Between an air cylinder and the slide it moves, we want a soft push down and a firm pull up. Your part makes that link.

Heights are from the top face of the slide's lug, on the cylinder's axis.

- Cylinder rod: M6 male thread, 12 mm long, with its end 27 mm above the lug. It carries a jam nut, 3 mm high. It pushes or pulls with up to 103 N and travels 14 mm.
- Spring: inside diameter 9.9 mm, outside 11.7 mm, free length 36 mm. It stands on the lug and must be held at 24 mm when nothing presses.
- Lug: bare aluminium, 7 mm thick, with a plain 5.3 mm hole.
- The slide may rise 6 mm toward the cylinder against the spring, and must then meet a solid stop.
- A screwdriver's case stands 22 mm from the axis.

The joint slides at every screw, without oil, about a thousand times an hour. It has to be fitted with ordinary spanners. 200 pieces a year.

A stepped rod does all three jobs. It is turned from 11.1 mm hexagon bar, so the head already has its spanner flats. Stainless 303 turns well and needs no plating on the sliding stem.

The head is 9 mm tall and starts 24 mm above the lug, which sets the spring's length. It is tapped M6 from above and takes 6 mm of the cylinder's rod, and the jam nut locks it there. Below it a 9 mm shoulder guides the spring from inside. The shoulder ends 6 mm above the lug, so it is also the solid stop.

The 5 mm stem slides through the lug and ends 8 mm below it, threaded for an M5 lock nut. That nut holds the spring's preload and lifts the slide on the way up. With 103 N, the M5 thread's core sees about 8 MPa.

The dry joint needs a change to the lug: a stainless stem that rubs in bare aluminium at every screw scores and wears the hole. I therefore ask the lug's designer for an acetal bush, 7 mm outside, 4.8 mm long and with a 5.3 mm bore, pressed into a 7 mm seat 5 mm deep from above. The hole below it is to be opened to 5.8 mm, so that the stem touches only the bush. Shoulder and nut still meet aluminium: the 9 mm shoulder lands on a ring 1 mm wide around the seat. The 5 mm stem suits the bush, but the rod should not run in the bare hole. The model below holds only the rod; bush, seat and wider hole belong with the lug.

The model, in CadQuery:

```python
"""Push rod."""

import math
import cadquery as cq

PITCH = {3: 0.5, 4: 0.7, 5: 0.8, 6: 1, 8: 1.25}
CUSHION_TRAVEL = 6
LUG_Z = (97, 104)
CUSHION_SPRING = dict(wire=0.9, outer=11.7, coils=5, free=36, fitted=24)
PUSH_ROD_HEX, PUSH_ROD_HEAD, PUSH_ROD_D, PUSH_ROD_SUNK = 11.112, 9, 5, 6


def tapped(body, point, size, depth):
    """Blind threads, with the tap drill three pitches deeper."""
    core, floor = (size - PITCH[size]) / 2, -depth - 3 * PITCH[size]
    tool = (
        cq.Workplane("XZ", origin=point)
        .polyline([(0, 0), (size / 2, 0), (size / 2, -depth), (core, -depth), (core, floor), (0, floor - 0.6 * core)])
        .close()
        .revolve(360, (0, 0), (0, 1))
    )
    return body.cut(tool)


PUSH_ROD_TOP = CUSHION_SPRING["fitted"] + PUSH_ROD_HEAD
PUSH_ROD_NUT_Z = LUG_Z[0] - LUG_Z[1]
PUSH_ROD_END, PUSH_ROD_SHOULDER = PUSH_ROD_NUT_Z - 8, 9


def make_push_rod():
    """Screws onto the cylinder's rod, seats the cushion spring and slides through the lug. Origin: the lug's top face."""
    fitted = CUSHION_SPRING["fitted"]
    body = (
        cq.Workplane("XY", origin=(0, 0, PUSH_ROD_END))
        .circle(PUSH_ROD_D / 2)
        .extrude(CUSHION_TRAVEL - PUSH_ROD_END)
        .faces(">Z")
        .workplane()
        .circle(PUSH_ROD_SHOULDER / 2)
        .extrude(fitted - CUSHION_TRAVEL)
        .faces(">Z")
        .workplane()
        .polygon(6, 2 * PUSH_ROD_HEX / math.sqrt(3))
        .extrude(PUSH_ROD_HEAD)
    )
    return tapped(body, (0, 0, PUSH_ROD_TOP), 6, PUSH_ROD_SUNK + 2)


result = make_push_rod()
```
